A sheet-metal control tower needs a member along its upper left edge, to stiffen the top sheet and hold a removable side cover.

Datum: front face of the rear upright, underside of the top sheet. Distances run forward and down.
- The rear end joins the upright, which is 30 mm wide.
- The top sheet lies on the member and bends down 524 mm forward.
- A 2 mm strip that backs the sloping front joins the member's front end at 518 mm.
- Two of the cover's M4 screws enter here, 218 and 458 mm forward and 15 mm down. They are fitted from outside, many times over the years.
- A person may lean on the top with 250 N, anywhere along it.
- Kitchen steam and spray. 300 a year.

The rail is 30 x 30 x 1.2 mm square tube in stainless 304, sawn to 518 mm. That length reaches from the upright to the backing strip and ends 6 mm short of the sheet's bend. Stainless needs no paint to survive the spray, and the flat faces give the top sheet and the cover a straight seat.

For strength I ignore any help from the front end. 250 N there makes 250 x 0.518 = 130 N·m at the upright. With a section modulus near 1,240 mm³, that is about 105 MPa, against a yield of roughly 205.

A 1.2 mm wall is too thin for a lasting M4 thread. The outer wall therefore has two 6 mm holes for blind rivet nuts, 60 and 300 mm from the front end. They go through that wall only.

CAD program (CadQuery, mm):

```python
"""Top rail. The origin is the middle of its front end; z runs back to the upright, y down, and -x out to the side cover."""

import cadquery as cq

DEPTH = 750
SKIN = 1
RIVET_HOLE = 6
RIVET_HEAD = 1
TUBE, TUBE_WALL, TUBE_R = 30, 1.2, 2  # welded frame
HALF = TUBE / 2
REAR = DEPTH - SKIN - RIVET_HEAD - HALF
TOP_RAIL_FROM = 200
TOP_RIVETS = (260, 500)


def rounded_bar(size, r):
    return cq.Workplane("XY").rect(size, size).extrude(length).edges("|Z").fillet(r)


length = REAR - HALF - TOP_RAIL_FROM

wall_holes = (
    cq.Workplane("YZ", origin=(-HALF, 0, 0))
    .pushPoints([(0, z - TOP_RAIL_FROM) for z in TOP_RIVETS])
    .circle(RIVET_HOLE / 2)
    .extrude(2 * TUBE_WALL, both=True)
)

bar = (
    rounded_bar(TUBE, TUBE_R)
    .cut(rounded_bar(TUBE - 2 * TUBE_WALL, TUBE_R - TUBE_WALL))
    .cut(wall_holes)
)

result = bar
```
